Each side of the machine's table has a 2 mm steel guard wall, 250 mm high. Its front end is still open. Design the piece that closes it and screens most of the cable chain that runs behind the right-hand one.

Measure back from the front line and up from the table. The finished outline of the wall's end rises upright to 160 mm, slopes back 50 mm by the time it reaches 250 mm, and then runs level. The wall's own top flange begins 72 mm back. Its front edge is cut 2 mm inside that outline, so your part can lie over it. Cover at least the outer 80 mm of the table's width; the nearer of the two guides stands 135 mm in from the wall's outer face. The chain's loop has an outer radius of 80 mm and comes to within 40 mm of the front line, at a height of about 142 mm.

Hands and sleeves will brush this part at every card change. It is joined to the wall for good, and both are then coated. Make it suit either side; 120 a year.

One strip of sheet can follow the whole outline, so I fold it from 2 mm DC01, the same thickness as the wall it is welded to. It is 88 mm wide, which covers the 80 mm asked for and leaves 47 mm to the guide.

Two folds give three flats: upright to 160 mm, sloping back 50 mm over the next 90, and level to 72 mm, where the wall's top flange takes over. The strip lies over the wall's front edge and hides it. The chain's loop comes nearest at the slope, where it keeps 31 mm of clearance.

The folds have a 2 mm inside radius, which leaves a round of 4 mm outside, where hands touch it. The blank is a plain rectangle without holes, and the folded piece is the same from either side. It is small enough to tumble, which breaks the cut edges before welding and coating.

The model, in build123d:

```python
"""Guard nose."""

import math
from build123d import *

Z = Vector(0, 0, 1)
GUARD_T = 2
GUARD_H = 250
NOSE_W = 88
NOSE_KNEE = 160
NOSE_SLOPE = 50
NOSE_TOP = 72


def outline(points):
    """A face through corner points; a third number rounds that corner."""
    face = Face(Wire.make_polygon([p[:2] for p in points]))
    for radius in {p[2] for p in points if len(p) > 2 and p[2]}:
        spots = [Vector(p[:2]) for p in points if len(p) > 2 and p[2] == radius]
        face = face.fillet_2d(radius, [v for v in face.vertices() if any((Vector(v) - s).length < 1e-6 for s in spots)])
    return face if face.normal_at().Z > 0 else -face


def folded(points, t, radius=None):
    """The section of a folded sheet: one face runs through the points, and the metal lies to its left."""
    radius, points = radius or t, [Vector(p) for p in points]
    ways = [(b - a).normalized() for a, b in zip(points, points[1:])]
    near, far = [], []
    for p, a, b in zip(points, [ways[0], *ways], [*ways, ways[-1]]):
        q, turn = p + Z.cross(a + b) * (t / (1 + a.dot(b))), a.cross(b).Z
        radii = (0, 0) if abs(turn) < 1e-6 else (radius + t, radius) if turn > 0 else (radius, radius + t)
        near.append((p.X, p.Y, radii[0]))
        far.append((q.X, q.Y, radii[1]))
    return outline(near + far[::-1])


def nose_line(inset):
    """The nose's three faces, in y and z, so far inside its outer face."""
    lean = math.atan2(NOSE_SLOPE, GUARD_H - NOSE_KNEE)
    knee, shoulder = inset * math.tan(lean / 2), inset * math.tan(math.pi / 4 - lean / 2)
    return [(inset, 0), (inset, NOSE_KNEE - knee), (NOSE_SLOPE + shoulder, GUARD_H - inset), (NOSE_TOP, GUARD_H - inset)]


with BuildPart() as nose:
    extrude(Plane.YZ * folded(nose_line(0)[::-1], GUARD_T), NOSE_W / 2, both=True)

result = nose.part
```
